- Backing of the battery door at the rear of a luggage robot. 20 a year.
- Datum (mm): floor, middle of the robot; x across, z up.
- Outside it carries bonded plastic panels, about 0.6 kg, covering x=±199.4 and z=40 to 301. A notch in their lower edge leaves the screws free: it reaches up to z=70, and spans x=±104 at the foot and ±86 at the top. The upper panel passes infrared.
- Inside is a base plate: top face z=52, rear edge against the door, M4 threads in that edge at x=±72, z=48.8.
- Above, a fixed cover ends at z=302; the door may reach up behind it, where a sheet of 2.28 has 0.5 of play on each face.
- Two sensors look out through the door: snouts 46 × 22, middles at x=±72, z=254.4. Foam on the snouts, squeezed by 1.5, pushes the upper panel outward. To come off, the door tilts and drops 14.
- With its screws out the door must stay in place until it is lifted away. Knocks from luggage; splashes.

The door should stand by itself and need only two screws. Two tabs at x=±114, 20 wide, are bent inward and stand on the base plate. A tongue at the top, 330 wide, reaches to z=314, 12 behind the fixed cover. So the door stands by itself when the screws are gone, but it does not surely stay in place until it is lifted away, as the brief asks: nothing hooks its foot. The sensors' foam can push the foot out by about 5, which leaves 6 of the tabs on the plate; from there only friction holds it, 2 to 3 N from a weight of 11 N. A tug or a jolt can draw the tabs off, and then the door drops. So keep a hand on it once the second screw is out, and never drive the robot without both screws.

This must change. Each tab needs a 5 mm hole, 6.5 in from the door's inner face, over a 4 mm pin that is pressed into the base plate and stands 2 above it. The door then has to rise by about 2.5 before its foot comes out, and today it has only 1 below the fixed cover. So the upper panel must end at z=299, which gives 3, and the plate's shoulders beside the tongue must go up from z=298 to 301, so that the gap lets in no more splashes than now. The sensor windows allow this: of the 4 below the snouts, 1 remains.

The threads lie below the top of the base plate, so two ears, 14 wide, hang down to them with 4.5 holes. Apart from ears and tabs, nothing reaches below z=60.

Each sensor window is 56 × 44. It starts 4 below the snout and ends 18 above it, so after the 14 mm drop 4 still remains.

Sheet of 2.28 in 5052 takes the bends and, with the panels bonded on, is stiff enough to handle. It is laser cut and bent, its edges are broken, and it is anodised black.

The part in build123d (millimetres):

```python
"""Door plate. It stands on the base plate by two tabs, with its tongue behind the fixed cover; two ears take the screws.

It is drawn flat: X across, Y up from the floor (the brief's z), Z outward from the plate's inner face.
"""

import math
from build123d import *

SIDES = (-1, 1)


def pairs(*points):
    """Each point (x, y) on the left, then each on the right."""
    return [(side * x, y) for side in SIDES for x, y in points]


PLATE_T = 6.35
SHEET_T = 2.28
BASE_TOP = 52
LOWER_POST_L = 174
BASE_Z = BASE_TOP - PLATE_T
MID_Z = BASE_TOP + LOWER_POST_L
MID_TOP = MID_Z + PLATE_T
CLEAR = {3: 3.4, 4: 4.5, 5: 5.5, 6: 6.6}  # clearance holes
SEAM = 1.2
REAR_SEAM_X = 200
FASCIA_LOW_Z = 302
DOOR_SCREW_X = 72
DOOR_SCREW_Z = BASE_Z + PLATE_T / 2
DOOR_TAB_X = 114
DOOR_TAB_L = 11
REAR_GUARDS = pairs((72, -258))
GUARD_EYE_Z = 22
GUARD_WINDOW = (56, 44)
SNOUT = (46, 22, 12)


def rounded(before, corner, after, radius):
    """Start, middle and end of the arc that rounds a corner."""
    back, on = (before - corner).normalized(), (after - corner).normalized()
    half = math.radians(back.get_angle(on)) / 2
    return corner + back * radius / math.tan(half), corner + (back + on).normalized() * radius * (1 / math.sin(half) - 1), corner + on * radius / math.tan(half)


def outline(corners, inset=0.0):
    """A face from corners (u, v, radius), drawn in by inset all round."""
    if sum((b[0] - a[0]) * (b[1] + a[1]) for a, b in zip(corners, [*corners[1:], corners[0]])) > 0:
        corners = corners[::-1]
    spots = [Vector(u, v) for u, v, _ in corners]
    bends = [rounded(spots[k - 1], spot, spots[(k + 1) % len(spots)], corners[k][2]) if corners[k][2] else (spot,) for k, spot in enumerate(spots)]
    edges = []
    for bend, following in zip(bends, [*bends[1:], bends[0]]):
        edges += [Edge.make_three_point_arc(*bend)] if len(bend) > 1 else []
        edges.append(Edge.make_line(bend[-1], following[0]))
    with BuildSketch() as sketch:
        add(Face(Wire(edges)))
        if inset:
            offset(amount=-inset, kind=Kind.INTERSECTION)
    face = sketch.sketch.face()
    return face if face.normal_at().Z > 0 else -face


def both_sides(corners):
    """Corners of a right half, followed by those of the left."""
    return [*corners, *((-u, v, radius) for u, v, radius in reversed(corners))]


def folded(points, thickness, radius):
    """The section of a bent sheet that lies to the left of the line through the points."""
    spots = [Vector(point) for point in points]
    normals = [Vector(a.Y - b.Y, b.X - a.X).normalized() for a, b in zip(spots, spots[1:])]
    near, far = [], []
    for spot, a, b in zip(spots, [normals[0], *normals], [*normals, normals[-1]]):
        turn, other = a.cross(b).Z, spot + (a + b) * thickness / (1 + a.dot(b))
        near.append((spot.X, spot.Y, (abs(turn) > 0.01) * (radius + thickness * (turn > 0))))
        far.append((other.X, other.Y, (abs(turn) > 0.01) * (radius + thickness * (turn < 0))))
    return outline(near + far[::-1])


def discs(points, d):
    with BuildSketch() as sketch:
        with Locations(*points):
            Circle(d / 2)
    return sketch.sketch


DOOR_HALF = REAR_SEAM_X - SEAM / 2

low = BASE_TOP + 8
ear = [(DOOR_SCREW_X + 7, low + 18, 2), (DOOR_SCREW_X + 7, DOOR_SCREW_Z - 6, 5), (DOOR_SCREW_X - 7, DOOR_SCREW_Z - 6, 5), (DOOR_SCREW_X - 7, low + 18, 2)]
with BuildPart() as part:
    with BuildSketch():
        add(outline(both_sides([(165, FASCIA_LOW_Z + 12, 4), (165, FASCIA_LOW_Z - 4, 2), (DOOR_HALF - 1, FASCIA_LOW_Z - 4, 3), (DOOR_HALF - 1, low, 3), (100, low, 3), (90, low + 18, 8), *ear])))
        add(discs(pairs((DOOR_SCREW_X, DOOR_SCREW_Z)), CLEAR[4]), mode=Mode.SUBTRACT)
        with Locations(*[(x, MID_TOP + GUARD_EYE_Z - SNOUT[1] / 2 - 4) for x, _ in REAR_GUARDS]):  # tall, as the door drops to come off
            RectangleRounded(*GUARD_WINDOW, 5, align=(Align.CENTER, Align.MIN), mode=Mode.SUBTRACT)
    extrude(amount=SHEET_T)
    for side in SIDES:
        extrude(Plane.YZ.offset(side * DOOR_TAB_X) * folded([(low + 5, SHEET_T), (BASE_TOP, SHEET_T), (BASE_TOP, -DOOR_TAB_L)], SHEET_T, SHEET_T), amount=10, both=True)

result = part.part
```
